In a sheet-steel cabinet, 462 mm wide inside and 850 mm deep, this level divides the dust collector from the air supply. Positions are from the cabinet's middle and front face. Above stand a compressor (7 kg, feet 100 × 200 mm, centre −112, 680) and an air tank (5 kg, feet 120 × 200 mm, centre −127, 400), both on M6. A cyclone (2 kg) stands at 0, 170 on three M5 studs on a 104 mm circle and drops dust through a 70 mm throat. A collector of up to 7 kg hangs below it from M6 screws on 290 × 140 mm. Hose grommets for 50 mm holes go at 0, 445 and 120, 720, and a 16 mm cable grommet at 177, 600. The cyclone and collector need earth studs. We need 30 a year.

The shelf carries 21 kg and weighs 9 kg itself, together about 300 N, across 462 mm. As a simply supported plate 830 mm deep and 3 mm thick, holes ignored, it sags 5 × 300 × 462³ / (384 × 210,000 × 1,868) = 1.0 mm. At 1.5 mm it would sag nearly seven times as much, and the hanging collector's seal would suffer. So I take 3 mm mild steel, flat, with no folds.

It fills the full 462 mm and is welded to both side walls, which also stiffens the cabinet. It is coated together with it; all threads and a 12 mm spot round each earth stud are masked, so that the earth leads' lugs lie on bare steel.

Everything else is holes, so laser cutting does the whole piece in one go and keeps cyclone and collector in line over the 70 mm throat. Twelve holes of 8.7 mm take pressed-in M6 nuts for compressor, tank and collector. That way nobody has to hold a nut on the far side. Five holes of 5 mm take pressed-in studs: three for the cyclone and two for earth leads. The grommet holes are cut to their given sizes.

The model, in build123d:

```python
"""Extraction shelf. x = 0 lies outside the cabinet, whose middle is at x = -877.5 (LEFT_MID); y = 0 is the cabinet's front face, and z = 0 the shelf's underside."""

import math
from types import SimpleNamespace as Sizes
from build123d import *

def sin(angle):
    return math.sin(math.radians(angle))


def cos(angle):
    return math.cos(math.radians(angle))


def polar(r, angle):
    return r * cos(angle), r * sin(angle)


def circle(d, count, start=0.0):
    """Places on a bolt circle."""
    return [polar(d / 2, start + 360 * k / count) for k in range(count)]


def corners(w, h, x=0.0, y=0.0):
    return [(x + i * w / 2, y + j * h / 2) for i, j in ((1, 1), (-1, 1), (-1, -1), (1, -1))]


DEPTH = 850
SKIN_T = 1.5
PLATE_T = 3
HOSE_HOLE = 50
HOSE_Y = 720
LEFT_X0 = -1110
LEFT_X1 = -645
LEFT_MID = (LEFT_X0 + LEFT_X1) / 2
DRUM = Sizes(d=285, y=445, h=415, foot=24, ribs=(244, 266, 288), head=170)
COLLECTOR = Sizes(d=250, y=170, low=570, cap=21, floor=14, tube=68, wall=4, ring=240, flat=128, mouth=180, rods=216, sensor_z=688, eye=20)
HANGER = Sizes(w=340, d=240, screws=corners(290, 140), slide=22, hole=26, gap=4, earth=(150, 20))
CYCLONE = Sizes(d=190, cone=290, h=410, inlet_z=370, pcd=104, throat=70)
COMPRESSOR_AT, COMPRESSOR_FEET = (-990, 680), (100, 200)
RECEIVER = Sizes(d=170, h=480, at=(-1005, 400), feet=(120, 200), ports=30)
SHELF_EARTH = (LEFT_MID, 330)
HANGER_EARTH = (-680, 330)
RISER_AT = (-758, HOSE_Y)  # where the suction hose passes the shelf; the dust extractor's drum, which stands under the shelf, comes out at the back beside it
UP = (Align.CENTER, Align.CENTER, Align.MIN)
CENTRE = ((0, 0),)


def peg(d, z0, z1, spots=CENTRE, on=Plane.XY, mode=Mode.ADD):
    """Cylinders from z0 to z1 above a plane."""
    with Locations(*[on.location * Pos(x, y, min(z0, z1)) for x, y in spots]):
        Cylinder(d / 2, abs(z1 - z0), align=UP, mode=mode)


def bore(d, z0, z1, spots=CENTRE, on=Plane.XY):
    peg(d, z0, z1, spots, on, Mode.SUBTRACT)


def block(x0, x1, y0, y1, z0, z1, mode=Mode.ADD):
    with Locations(((x0 + x1) / 2, (y0 + y1) / 2, (z0 + z1) / 2)):
        Box(abs(x1 - x0), abs(y1 - y0), abs(z1 - z0), mode=mode)


CLINCH_HOLE = {4: 5.4, 5: 6.4, 6: 8.7}
CYCLONE_HOLES = circle(CYCLONE.pcd, 3, 90)
HANGER_SCREWS, CYCLONE_STUDS = ([(LEFT_MID + x, COLLECTOR.y + y) for x, y in spots] for spots in (HANGER.screws, CYCLONE_HOLES))
COMPRESSOR_SCREWS = corners(*COMPRESSOR_FEET, *COMPRESSOR_AT)
RECEIVER_SCREWS = corners(*RECEIVER.feet, *RECEIVER.at)
SHELF_HOSES = [RISER_AT, (LEFT_MID, DRUM.y)]
LEFT_RISER = (-700, 600)  # the compressor's lead passes the shelf here

with BuildPart() as shelf:
    block(LEFT_X0 + SKIN_T, LEFT_X1 - SKIN_T, SKIN_T + 6, DEPTH - 12, 0, PLATE_T)
    for d, spots in ((CYCLONE.throat, [(LEFT_MID, COLLECTOR.y)]), (HOSE_HOLE, SHELF_HOSES), (CLINCH_HOLE[6], COMPRESSOR_SCREWS + RECEIVER_SCREWS + HANGER_SCREWS),
                     (16, [LEFT_RISER]), (5, [SHELF_EARTH, HANGER_EARTH, *CYCLONE_STUDS])):
        bore(d, 0, PLATE_T, spots)

result = shelf.part
```
